This part joins a TIG torch head to its cup and closes a split collet on the tungsten. Positions are from the head's flat face, forward positive.

- Head: 3/8-32 UNEF-2B thread, mouth countersunk up to 10 mm. The part's rear end lies at −5.9 to −6.7 mm.
- Front end: +40 to +41.5 mm. Diameter limit: 11.3 mm.
- Cup: 3/8-16 UNC-2B, smallest minor diameter 7.80 mm. It slides on from the front; its thread starts at +28.5 to +31 mm and needs four full turns.
- Collet: 5 mm shank, entering from behind. Its tip closes on a 60° cone at about +35 mm, pushed forward with 300 N.
- Tungsten: 3.2 ±0.1 mm, at most 0.2 mm off centre at the front.
- Argon: 16 l/min from the rear into the cup, ahead of its thread.
- Duty: 350 A, front at 300 °C. Tightened by fingers, at times by pliers to 1 N m.
- Quantity: 100,000 a year.

Current, heat and gas share one thin wall, so I turn the part in one piece from hard drawn tellurium copper. It conducts well and its chips break.

The nose is 7.75 mm to pass the tightest cup. A 6.2 mm bore leaves 10.6 mm² round the collet for argon and a 0.775 mm wall. Four 2.4 mm holes behind the seat let the gas out. The metal left between them is 9.4 mm², so 300 N gives 32 MPa.

The 60° cone runs right out to the bore, so an off-centre collet finds no ledge. The 3.4 mm front hole clears a 3.3 mm tungsten and holds a 3.1 mm one within 0.15 mm of centre.

An 11 mm collar, left at bar size, seats on the head. Its rim radius is only 0.2 mm, which keeps 9.7 mm² of contact outside a 10 mm countersink. A relief behind it lets the face seat before the thread ends. A diamond knurl gives fingers their grip.

The model, in build123d:

```python
"""Collet body. Its axis is Z, from the nose at 0 back to the torch end; the head's flat face lies at STOP_FACE."""

from math import atan, degrees, pi, radians, tan
from build123d import *

INCH = 25.4
LENGTH = 47
TIP_D, TAPER_END = 5.7, 3.5
NOSE_D, NOSE_END = 7.75, 10.9  # kept slim enough to pass through the tightest cup thread
LAND_D, LAND_START, LAND_END = 9, 19.7, 22.9
KNURL_D, KNURL_START, KNURL_END = 9.8, 23.4, 31.3
SHANK_D, SHANK_END = 9.6, 35.2
COLLAR_D, STOP_FACE = 11, 40.7  # its rear face seats on the torch head and takes the current
RELIEF_D, RELIEF_END = 8, 42.2
END_CHAMFER = 0.5
RAMP = 0.7  # length of the slope at each step
BLEND = 0.4  # radius of the corners of the outline
STOP_BLEND = 0.2  # at the rim of the stop face: small, to keep the contact ring wide
THREAD_ANGLE = 60
CUP_D, CUP_PITCH, CUP_ROOT_D, CUP_ROOT_FLAT = 9.45, INCH / 16, NOSE_D + 0.02, 0.43
CUP_START, CUP_TURNS = 10.1, 6  # the groove at full depth
RUN_OUT, RUN_OUT_RISE = 3, 0.7  # the groove then fades in the land; drawn smooth, cut in fine steps
TORCH_D, TORCH_PITCH, TORCH_ROOT_D, TORCH_ROOT_FLAT = 9.4, INCH / 32, 8.5, 0.15
TORCH_TURNS = 7
KNURL_PITCH, KNURL_SLANT = 1, 30
KNURL_ROOT_D, KNURL_ROOT_FLAT, KNURL_ANGLE = 9.3, 0.1, 120  # a groove's section along the axis
GAS_HOLE_D, GAS_SINK_D, GAS_HOLE_AT = 2.4, 2.9, 8.3
GAS_HOLES = 4
ELECTRODE_HOLE_D = 3.4  # guides a 3.2 mm tungsten to ISO 6848, which may be 0.1 over
SEAT_START, SEAT_ANGLE = 4, 60  # one cone from electrode hole to bore, which closes the collet
BORE_D = 6.2  # takes the 50 mm collet with a ring of argon round it
FRONT_MOUTH_D, REAR_MOUTH_D, MOUTH_ANGLE = 3.8, 7, 60  # lead-ins for electrode and collet


def cone_length(d1, d2, included_angle):
    return abs(d1 - d2) / 2 / tan(radians(included_angle / 2))


CUP_END = CUP_START + CUP_TURNS * CUP_PITCH
KNURL_GROOVES = round(pi * SHANK_D / KNURL_PITCH)  # of each hand
KNURL_LEAD = round(pi * KNURL_D / tan(radians(KNURL_SLANT)))
SEAT_END = SEAT_START + cone_length(ELECTRODE_HOLE_D, BORE_D, SEAT_ANGLE)
OUTSIDE = [
    (FRONT_MOUTH_D, 0), (TIP_D, 0),
    (NOSE_D, TAPER_END), (NOSE_D, NOSE_END),
    (CUP_D, NOSE_END + RAMP), (CUP_D, LAND_START - RAMP),
    (LAND_D, LAND_START), (LAND_D, LAND_END),
    (SHANK_D, KNURL_START), (KNURL_D, KNURL_START + RAMP), (KNURL_D, KNURL_END - RAMP),
    (SHANK_D, KNURL_END), (SHANK_D, SHANK_END),
    (COLLAR_D, SHANK_END + RAMP), (COLLAR_D, STOP_FACE),
    (RELIEF_D, STOP_FACE), (RELIEF_D, RELIEF_END),
    (TORCH_D, RELIEF_END + RAMP), (TORCH_D, LENGTH - END_CHAMFER),
    (TORCH_D - 2 * END_CHAMFER, LENGTH), (REAR_MOUTH_D, LENGTH),
]
INSIDE = [
    (FRONT_MOUTH_D, 0), (ELECTRODE_HOLE_D, cone_length(FRONT_MOUTH_D, ELECTRODE_HOLE_D, MOUTH_ANGLE)),
    (ELECTRODE_HOLE_D, SEAT_START), (BORE_D, SEAT_END),
    (BORE_D, LENGTH - cone_length(BORE_D, REAR_MOUTH_D, MOUTH_ANGLE)), (REAR_MOUTH_D, LENGTH),
]


def outside_contour(corners):
    """The outline with its blends: x is the radius, y the place from the nose."""
    blends = [STOP_BLEND if corner == (COLLAR_D, STOP_FACE) else BLEND for corner in corners[1:-1]]
    with BuildLine() as contour:
        FilletPolyline([(d / 2, z) for d, z in corners], radius=blends)
    return contour.wire()


def helical_groove(crest_d, root_d, flat, angle, lead, start, length, rise=0, lefthand=False):
    """A flat-bottomed vee, a little taller than the crest, swept along a helix that may rise out of the work."""
    root, depth = root_d / 2, 1.1 * (crest_d - root_d) / 2
    half = flat / 2 + depth * tan(radians(angle / 2))
    with BuildPart() as groove:
        with BuildLine():
            Helix(lead, length, root, center=(0, 0, start), cone_angle=degrees(atan(rise / length)), lefthand=lefthand)
        with BuildSketch(Plane.XZ), Locations((root, start)):
            Polygon((0, -flat / 2), (depth, -half), (depth, half), (0, flat / 2), align=None)
        sweep(is_frenet=True)
    return groove.part


cup_form = CUP_D, CUP_ROOT_D, CUP_ROOT_FLAT, THREAD_ANGLE, CUP_PITCH
torch_form = TORCH_D, TORCH_ROOT_D, TORCH_ROOT_FLAT, THREAD_ANGLE, TORCH_PITCH
knurl_form = KNURL_D, KNURL_ROOT_D, KNURL_ROOT_FLAT, KNURL_ANGLE, KNURL_LEAD
cup_turn = helical_groove(*cup_form, CUP_START, CUP_PITCH)
run_out = helical_groove(*cup_form, CUP_END, RUN_OUT, rise=RUN_OUT_RISE)
torch_turn = helical_groove(*torch_form, RELIEF_END, TORCH_PITCH)
knurl_grooves = [helical_groove(*knurl_form, LAND_END, KNURL_END - LAND_END, lefthand=left) for left in (False, True)]
with BuildPart() as body:
    # Turned body with bore, seat and electrode hole
    with BuildSketch(Plane.XZ):
        with BuildLine():
            add(outside_contour(OUTSIDE))
            Polyline([(d / 2, z) for d, z in INSIDE])
        make_face()
    revolve(axis=Axis.Z)
    # Gas holes with chamfered mouths
    with PolarLocations(NOSE_D / 2, GAS_HOLES), Locations(Location((0, 0, GAS_HOLE_AT), (0, 90, 0))):
        CounterSinkHole(GAS_HOLE_D / 2, GAS_SINK_D / 2, depth=NOSE_D / 4, counter_sink_angle=90)
    # Cup thread
    with Locations([(0, 0, n * CUP_PITCH) for n in range(CUP_TURNS)]):
        add(cup_turn, mode=Mode.SUBTRACT)
    add(run_out, mode=Mode.SUBTRACT)
    # Torch thread
    with Locations([(0, 0, n * TORCH_PITCH) for n in range(TORCH_TURNS)]):
        add(torch_turn, mode=Mode.SUBTRACT)
    # Diamond knurl
    for groove in knurl_grooves:
        with PolarLocations(0, KNURL_GROOVES):
            add(groove, mode=Mode.SUBTRACT)

result = body.part
```
